Two of these halves face each other on a carbon tube of 25 mm outside diameter and hold a drone's motor pod to its arm; a second pair grips the tube 108 mm further in. Measured from the tube's axis, M3 bolts pass 21 mm to either side, each pulling with 280 N through an 8 mm spacer that bears on the half's back, 17.5 mm out. The more heavily loaded pair takes 33 N of the pod's 44 N thrust, some halves hold a 3 mm spring pin that enters the tube's wall at the crown and sets the pod upright, and the work is outdoors from -10 to 40 °C, with 480 halves needed a year.

The half must put the bolts' pull on the tube and weigh little. I print it in PA12 powder, which makes a hollow shape without a mould.

It is 50 mm wide and 12 mm long, with a seat of 12.5 mm radius. Its face stops 0.3 mm short of the tube's middle, so a pair keeps a 0.6 mm gap and the 560 N from its two bolts goes into the tube, not from half to half.

Two pockets, open at the back, hollow it between crown and bolts. They leave 2.2 mm round the tube and 1.8 mm at each end. Each stops 17 mm from the middle, exactly where the 8 mm spacer begins, so the spacer bears on solid nylon. The crown stays solid, 5 mm thick, with a 3 mm hole through it for the pin.

The model, in CadQuery:

```python
"""Pod clamp. One of a pair, which the pod's bolts draw together on the tube. The lower one carries a pin that stands in the tube's wall."""

import cadquery as cq

M3_CLEAR = 3.4
SIDES = (1, -1)
TUBE_D = 25
ARM_PIN = (3, 6)
BOLT_SPREAD = 21
CLAMP_THICK = 12
POD_WALL = 1.8
POD_CLAMP_WIDTH = 50
POD_CLAMP_HEIGHT = 17.5
POD_CLAMP_GAP = 0.6
POD_CLAMP_POCKET, POD_CLAMP_SADDLE = (6, 17), 2.2  # hollow from the back, between crown and bolt; the wall left on the tube

tube = cq.Workplane("YZ").circle(TUBE_D / 2).extrude(CLAMP_THICK, both=True)
saddle = cq.Workplane("YZ").circle(TUBE_D / 2 + POD_CLAMP_SADDLE).extrude(CLAMP_THICK, both=True)

pockets = (
    cq.Workplane("YZ")
    .pushPoints([(s * sum(POD_CLAMP_POCKET) / 2, (POD_CLAMP_HEIGHT + POD_CLAMP_SADDLE) / 2) for s in SIDES])
    .rect(POD_CLAMP_POCKET[1] - POD_CLAMP_POCKET[0], POD_CLAMP_HEIGHT - POD_CLAMP_SADDLE)
    .extrude(CLAMP_THICK / 2 - POD_WALL, both=True)
    .cut(saddle)
)

clamp = (
    cq.Workplane("YZ")
    .center(0, (POD_CLAMP_HEIGHT + POD_CLAMP_GAP / 2) / 2)
    .rect(POD_CLAMP_WIDTH, POD_CLAMP_HEIGHT - POD_CLAMP_GAP / 2)
    .extrude(CLAMP_THICK / 2, both=True)
    .cut(tube)
    .cut(pockets)
)

back = cq.Workplane("XY", origin=(0, 0, POD_CLAMP_HEIGHT))
clamp = clamp.copyWorkplane(back).pushPoints([(0, s * BOLT_SPREAD) for s in SIDES]).hole(M3_CLEAR)
clamp = clamp.copyWorkplane(back).pushPoints([(0, 0)]).hole(ARM_PIN[0])

result = clamp
```
